Two of these hold the plates of a gauge movement apart, so 6,000 are needed each year. They also act as end stops.

Measure from the rear plate's front face. The front plate begins at 2.7 mm. The rear plate is 0.8 mm thick and the front one 1.0. Each has a 1.4 mm hole, countersunk at 90 degrees to 1.9 mm on its outer face. A socket lies against the rear plate and a dial against the front one, so nothing may stand proud.

The sector's arm, 1.8 mm wide, swings on a shaft 5 mm from the pillar's axis. It must be stopped 26 degrees from its middle position, in which the pillar lies 49.6 degrees off the arm's centreline. The arm then presses with about 1 N. One pillar also anchors a fine spring by a spot weld. The works run dry, indoors.

A plain turned pin in 304 can do all of this: it spreads when riveted, takes the spring's spot weld and doesn't rust. Its front spigot is the longer one, to suit the thicker plate.

The body is 2.2 mm across, set by the stop. The arm's half width and the pillar's radius add to 2.0 mm, and asin(2.0 / 5) is 23.6 degrees, which brings the arm to rest at 26. Its 2.7 mm length sets the gap between the plates, with shoulders that bear on both. A 1 N push is trivial for this section.

A 1.4 mm spigot at each end is riveted out to 1.9 mm. As riveted, the rear one is 0.8 mm long and the front one 1.0, so both finish flush. With 0.8 mm at both ends the pillar would fit either way round, but in the 1.0 mm plate the end would stop 0.2 mm below the face. The countersink there is 0.25 mm deep, so the spigot would enter it by only 0.05 mm, where it is 1.5 mm wide, and the 1.9 mm head couldn't form. The pillar therefore has a front and a rear end, and the longer spigot must go to the front. Filling each countersink takes another 0.1 mm of spigot, so turn them 1.1 mm long at the front and 0.9 at the rear. The front joint still needs a pull test.

The model, in OpenSCAD:

```openscad
// Pillar, drawn as riveted. Z = 0 is halfway between the plates,
// 1.35 mm in front of the rear plate's front face. +Z is the front,
// with the longer spigot. Turn each spigot 0.1 mm longer than drawn.

$fn = 96;

PLATE_T = 0.8;  // rear plate
FRONT_PLATE_T = 1;
PLATE_GAP = 2.7;
PILLAR_D = 2.2;
SPIGOT_D = 1.4;
STAKE_D = 1.9;

module pillar() {
    bottom = -PLATE_GAP / 2 - PLATE_T;
    top = PLATE_GAP / 2 + FRONT_PLATE_T;
    stake_h = (STAKE_D - SPIGOT_D) / 2;

    rotate_extrude()
        polygon([
            [0, bottom],
            [STAKE_D / 2, bottom],
            [SPIGOT_D / 2, bottom + stake_h],
            [SPIGOT_D / 2, -PLATE_GAP / 2],
            [PILLAR_D / 2, -PLATE_GAP / 2],
            [PILLAR_D / 2, PLATE_GAP / 2],
            [SPIGOT_D / 2, PLATE_GAP / 2],
            [SPIGOT_D / 2, top - stake_h],
            [STAKE_D / 2, top],
            [0, top]
        ]);
}

pillar();
```
